This body encloses a robot wrist joint and ties it to its neighbour; the joint's axis and a side axis cross at the datum. From the front comes a gear, 80 mm across, with a 59.99 mm spigot, seated 37 mm before the datum by eight M4 screws on a 71 mm circle. From the back comes a motor, 78 mm across, seated 27 mm before it by four M3 on 70 mm; in line with the cap's three screws it has notches 12 mm wide, in to 34 mm radius, to pass what holds them. One 3 mm dowel at 35.5 mm radius aligns both. A rubber lip runs on the front face, 54 mm out. On the side axis a 79.99 mm spigot ends at 63 mm, with eight radial M3 threads 4.3 mm from its end and a 3 mm dowel at 36.8 mm radius. A steel band, 91 mm inside, covers the screws there; on two housings in three a rubber dust ring sits beyond them on an 87 mm seat, from 71 mm out. A cap closes the back at a plane 29 mm up, rising 24° toward the side; its three 6.2 mm pegs with M3 screws stand at 40 mm radius, at 60°, 180° and 300°. Peak torque is 55 N m; 900 yearly.

Two crossing tubes with a shelf inside cannot be cleared by solid slides: the side tube is 86 mm wide behind a 68 mm throat. I sand-cast it in A356 over a core and mill the seats.

The barrel is 95 mm outside with a 3.5 mm wall, and the 93 mm side port blends into it with a 2.5 mm radius. A 10 mm shelf carries gear and motor back to back. Its 60 mm bore centres the gear, and the gear's M4 and the motor's M3 threads go right through it, between one another. The front bore is 84 mm, so the gear touches only its seat and its pilot.

The port ends in an 80 mm socket with eight countersunk holes and a 9.5 mm lip. Three lugs inside the rim take the cap: each has a 6.5 mm counterbore for the peg, 3 mm deep, over an M3 thread, so a knock on the cap goes into metal.

The model, in CadQuery:

```python
"""Small housing."""

import math
import cadquery as cq

d = 95
port_d = 93
front = 54
port = 63
seam = 29
top = 63
band = 8
dust = 3
lip_d = 91
wall = 3.5
socket = 80
throat = 68
throat_t = 5
radial = (3, 12)
radials = 8
pin_r = 36.8
gear_pcd = 71
gear_screw = (4, 20)
gear_bore = 84
spline_d = 60
ledge = (-37, -27)
motor_d = 78
motor_pcd = 70
motor_screw = (3, 25)
SEAM_SLANT = 24
CROTCH_ROUND = 2.5
CAP_ANGLES = (60, 180, 300)
CAP_SCREW_INSET = 7.5
CAP_SCREW = (3, 16)
LUG_W = 10
LUG_DEPTH = 11
LUG_SEAT = 6.5
LUG_SUNK = 3
LUG_THREAD_L = 7.5
SEAM_GAP = 0.5
HEAD_SUNK = 0.3
DUST_REBATE = 2
LEAD_IN = 0.5
STOCK = 2  # on cast faces that are machined
GEAR_SCREWS = 8
MOTOR_SCREWS = 4
PIN = 3
PIN_PROUD = 3
PIN_PLAY = 0.1  # put on a hole that slips over a dowel
SOCKET_PIN_DEPTH = PIN_PROUD + 0.5
METRIC = {3: (0.5, 3.4)}  # pitch, clearance hole
SUNK_HEAD = 2.24  # ISO 10642: the head's diameter over the thread's

# sizes that follow from the others
gap = band + dust - 1  # from a socket's floor to the shoulder of the link in it
lip = gap - SEAM_GAP
dust_seat = lip_d - 2 * DUST_REBATE
radial_z = band / 2 + 0.3
lug_r = d / 2 - CAP_SCREW_INSET
ledge_back = ledge[1] + STOCK
slant = math.radians(SEAM_SLANT)

ALONG_PORT = cq.Plane((0, 0, 0), (0, 0, 1), (0, 1, 0))  # a half section in this plane turns about x
ALONG_BARREL = cq.Plane((0, 0, 0), (-1, 0, 0), (0, 1, 0))


def turned(profile, plane=ALONG_BARREL):
    """A half section of (diameter, height) points, revolved."""
    points = [(w / 2, z) for w, z in profile]
    return cq.Workplane(plane).polyline(points).close().revolve(360, (0, 0, 0), (0, 1, 0))


def blind_hole(d, depth, thread=None):
    """A drilled hole down from z = 0, with its point; thread: (size, length)."""
    mouth = [(thread[0], 0), (thread[0], -thread[1]), (d, -thread[1])] if thread else [(d, 0)]
    return turned([(0, 0), *mouth, (d, -depth), (0, -depth - d / 2 * math.tan(math.radians(20)))])


def tapped_hole(m, depth):
    pitch = METRIC[m][0]
    return blind_hole(m - pitch, depth + 3 * pitch, (m, depth))


def cap_seats():
    """The floor of each lug's counterbore, on which the cap is screwed down; x points outward."""
    seats = []
    for angle in CAP_ANGLES:
        z = seam + lug_r * math.cos(math.radians(angle)) * math.tan(slant) - LUG_SUNK
        seats.append(cq.Location((0, 0, 0), (0, 0, 1), angle) * cq.Location((lug_r, 0, z)))
    return seats


def housing_skin():
    """Barrel and side port, blended; the barrel runs past the seam."""
    barrel = (
        cq.Workplane(cq.Plane((0, 0, -front), (-1, 0, 0), (0, 0, 1)))
        .circle(d / 2)
        .extrude(front + top + 10)
    )
    side = cq.Workplane(cq.Plane((0, 0, 0), (0, 0, 1), (1, 0, 0))).circle(port_d / 2).extrude(port)
    return (
        barrel.union(side)
        .edges()
        .filter(lambda e: e.geomType() not in ("LINE", "CIRCLE"))
        .fillet(CROTCH_ROUND)
    )


def housing_room():
    """What the core leaves hollow: the barrel with its ledge, and the port behind its throat."""
    port_bore, bore = port_d - 2 * wall, d - 2 * wall
    back = port - throat_t
    port_room = turned(
        [(0, 0), (port_bore, 0), (port_bore, back - 2), (port_bore - 4, back),
         (throat, back), (throat, port + gap), (0, port + gap)],
        ALONG_PORT,
    )
    below_ledge = cq.Workplane("XY", origin=(0, 0, ledge_back)).circle(d / 2).extrude(-front)
    barrel_room = turned(
        [(0, -front), (gear_bore, -front), (gear_bore, ledge[0]), (spline_d, ledge[0]),
         (spline_d, ledge_back), (bore, ledge_back), (bore, top), (0, top)]
    )
    return port_room.cut(below_ledge).union(barrel_room)


part = housing_skin().cut(housing_room())

# round-nosed lugs under the cap's screws, run into the wall
lug = (
    cq.Workplane("XY", origin=(CAP_SCREW_INSET / 2, 0, -LUG_DEPTH))
    .slot2D(CAP_SCREW_INSET + LUG_W, LUG_W)
    .extrude(top + LUG_DEPTH)
)
inside = cq.Workplane("XY", origin=(0, 0, -top)).circle(d / 2 - 1).extrude(2 * top)
for seat in cap_seats():
    part = part.union(inside.intersect(lug.val().moved(seat)))

# slanted seam
seam_plane = cq.Plane(
    (0, 0, seam), (math.cos(slant), 0, math.sin(slant)), (-math.sin(slant), 0, math.cos(slant))
)
part = part.cut(cq.Workplane(seam_plane).rect(4 * d, 4 * d).extrude(2 * top))

# The band lies round the socket's lip, and the dust ring in the rebate at its end.
part = part.union(
    turned(
        [(socket, port), (lip_d, port), (lip_d, port + band), (dust_seat, port + band),
         (dust_seat, port + lip - LEAD_IN), (dust_seat - 2 * LEAD_IN, port + lip),
         (socket + 2 * LEAD_IN, port + lip), (socket, port + lip - LEAD_IN)],
        ALONG_PORT,
    )
)

# lead-ins for the gear, and the spot-faced seat of the motor flange
for bore_d, z in ((gear_bore, -front), (spline_d, ledge[0])):
    part = part.cut(
        turned([(0, z), (bore_d + 2 * LEAD_IN, z), (bore_d - 2 * LEAD_IN, z + 2 * LEAD_IN), (0, z + 2 * LEAD_IN)])
    )
part = part.cut(
    cq.Workplane("XY", origin=(0, 0, ledge[1])).circle(motor_d / 2 + 1).extrude(STOCK + 1)
)

# screw holes and dowel hole through the ledge
for pcd, count, screw in ((gear_pcd, GEAR_SCREWS, gear_screw), (motor_pcd, MOTOR_SCREWS, motor_screw)):
    part = part.cut(
        cq.Workplane("XY", origin=(0, 0, ledge[0]))
        .polarArray(pcd / 2, 180 / count, 360, count)
        .circle(screw[0] / 2)
        .extrude(ledge[1] - ledge[0])
    )
part = part.cut(
    cq.Workplane("XY", origin=(gear_pcd / 2, 0, ledge[0])).circle(PIN / 2).extrude(ledge[1] - ledge[0])
)

# counterbored, tapped holes for the cap's screws
cap_hole = (
    cq.Workplane("XY")
    .circle(LUG_SEAT / 2)
    .extrude(2 * LUG_SUNK)
    .union(tapped_hole(CAP_SCREW[0], LUG_THREAD_L))
)
for seat in cap_seats():
    part = part.cut(cap_hole.val().moved(seat))

# Countersunk radial holes of the socket, and the blind hole that keeps its dowel in.
clear = METRIC[radial[0]][1]
sunk_d = SUNK_HEAD * radial[0] + 2 * HEAD_SUNK  # lets the head lie just under a round face
hole_end = (socket - lip_d) / 2 - 0.5
radial_hole = turned(
    [(0, 0.5), (sunk_d + 1, 0.5), (clear, (clear - sunk_d) / 2), (clear, hole_end), (0, hole_end)]
).translate((port + radial_z, 0, lip_d / 2))
for k in range(radials):
    part = part.cut(radial_hole.rotate((0, 0, 0), (1, 0, 0), (k + 0.5) * 360 / radials))
part = part.cut(
    blind_hole(PIN + PIN_PLAY, SOCKET_PIN_DEPTH)
    .rotate((0, 0, 0), (0, 1, 0), 90)
    .translate((port, 0, -pin_r))
)

result = part
```
